A quadcopter's motor housing grips the end of a 40 mm carbon arm tube between its own lower half-clamp and this removable upper half; 1,200 are needed a year. Taking the tube's end and axis as datum, four M3 screws stand 12.5 and 24.5 mm inboard, 25.5 mm to either side, and thread into the lower half, whose face lies 0.5 mm below the axis and which reaches 46.5 mm inboard. The housing's neck, 48 mm wide and 10.5 mm high above the axis, begins 1.5 mm beyond the tube's end. From 11.5 mm above the axis upward, the motor's spinning bell comes within 6.2 mm of the tube's end. The rotor's 147 N of lift, 50.5 mm beyond that end, makes the tube press up on the cap's inboard end with about 160 N. Rain and fertiliser dust reach it.

At 1,200 a year a small die-casting tool suits a shape with a half-round seat, lugs and holes. A380 is cast, tumbled and painted against fertiliser.

- The cap's face stays 0.5 mm above the axis, so the halves never meet and the screws always squeeze the tube.
- Tightened to 0.4 N m, each M3 gives about 0.4 / (0.2 × 0.003) = 670 N. Four give 2.7 kN. The 160 N load acts 22 mm inboard of the nearer screws and pries the cap about the tube's end, so it asks 160 × 46.5 / 18.5 = 400 N of them.
- The shell is 2.3 mm thick, with three raised bands. Flat cheeks along both sides tie the lugs to it.
- The lugs are 7 mm tall, and their holes are cast with 2° of draft, so they need no drilling.
- A notch clears the housing's neck. Above it the crown runs 3.5 mm past the tube and covers the top of its end. It stops 2.5 mm short of the motor's bell.

The model, in OpenSCAD:

```openscad
// Clamp cap. The origin is where the rotor's axis meets the tube's, 50.5 mm beyond the tube's end; the tube lies toward -x, and z points up.

$fn = 96;

ARM_D = 40;
POD_TOP = 10.5;
CLAMP_FROM = 47;
CLAMP_TO = 97;
CLAMP_R = 22.3;
CLAMP_GAP = 1;
TUBE_STOP = 50.5;
LUG_Y = 29.2;
CLAMP_BAND = 0.8;
CHEEK_Y = 24;
CHEEK_END = 94;
CLAMP_SCREWS = [for (x = [-63, -75], s = [1, -1]) [x, s * 25.5]];  // the screws are tightened crosswise to 0.4 N m
CAP_LUG = 7.5;

// A rectangle extruded from z0 up to z1, whose sides lean in.
module drafted(x0, x1, y0, y1, z0, z1, lean) {
    size = [x1 - x0, y1 - y0];
    shrink = 2 * (z1 - z0) * tan(lean);
    translate([(x0 + x1) / 2, (y0 + y1) / 2, z0])
        linear_extrude(height = z1 - z0, scale = [1 - shrink / size[0], 1 - shrink / size[1]])
            square(size, center = true);
}

// A drafted pin from its root at z0 up to z1, where it is d across.
module boss(x, y, z0, z1, d, lean) {
    translate([x, y, z0])
        cylinder(h = z1 - z0, r1 = d / 2 + (z1 - z0) * tan(lean), r2 = d / 2);
}

// A profile of [radius, place along the x axis], revolved.
module turned(profile) {
    rotate([0, 90, 0])
        rotate_extrude($fn = 192)
            polygon(profile);
}

// The upper half of the tube clamp, with its bands and lugs.
module clamp_half(lug) {
    r = CLAMP_R;
    a = -CLAMP_TO;
    b = -CLAMP_FROM;
    bands = [for (x = [a + 1, a + 20, a + 39])
        each [[r, x], [r + CLAMP_BAND, x + 1], [r + CLAMP_BAND, x + 8], [r, x + 9]]];

    difference() {
        turned(concat([[0, a - 0.4], [r, a]], bands, [[r, b], [0, b + 0.4]]));
        translate([-120, -40, -40])
            cube([120, 80, 40 + CLAMP_GAP / 2]);
    }
    for (s = [0, 1])
        mirror([0, s, 0])
            drafted(CLAMP_SCREWS[2][0] - 4.5, CLAMP_SCREWS[0][0] + 4.5, 17, LUG_Y, CLAMP_GAP / 2, 4.5, 2);
    for (p = CLAMP_SCREWS)
        boss(p[0], p[1], 4, lug, 6.4, 2);
}

module tube_seat() {
    turned([
        [0, -CLAMP_TO - 1],
        [ARM_D / 2 + 1.2, -CLAMP_TO - 1],
        [ARM_D / 2, -CLAMP_TO + 0.6],
        [ARM_D / 2, -TUBE_STOP],
        [0, -TUBE_STOP + 0.8]
    ]);
}

// Where the clamp cap clears the pod's neck.
module cap_notch() {
    drafted(-TUBE_STOP - 1, 1.5 - CLAMP_FROM, -30, 30, 0, POD_TOP + 0.4, 3.5);
}

difference() {
    union() {
        clamp_half(CAP_LUG);
        drafted(-CHEEK_END, -TUBE_STOP, -CHEEK_Y, CHEEK_Y, CLAMP_GAP / 2, CAP_LUG, 1.5);
    }
    tube_seat();
    cap_notch();
    for (p = CLAMP_SCREWS)
        boss(p[0], p[1], 0, CAP_LUG + 0.5, 3.3, 2);
}
```
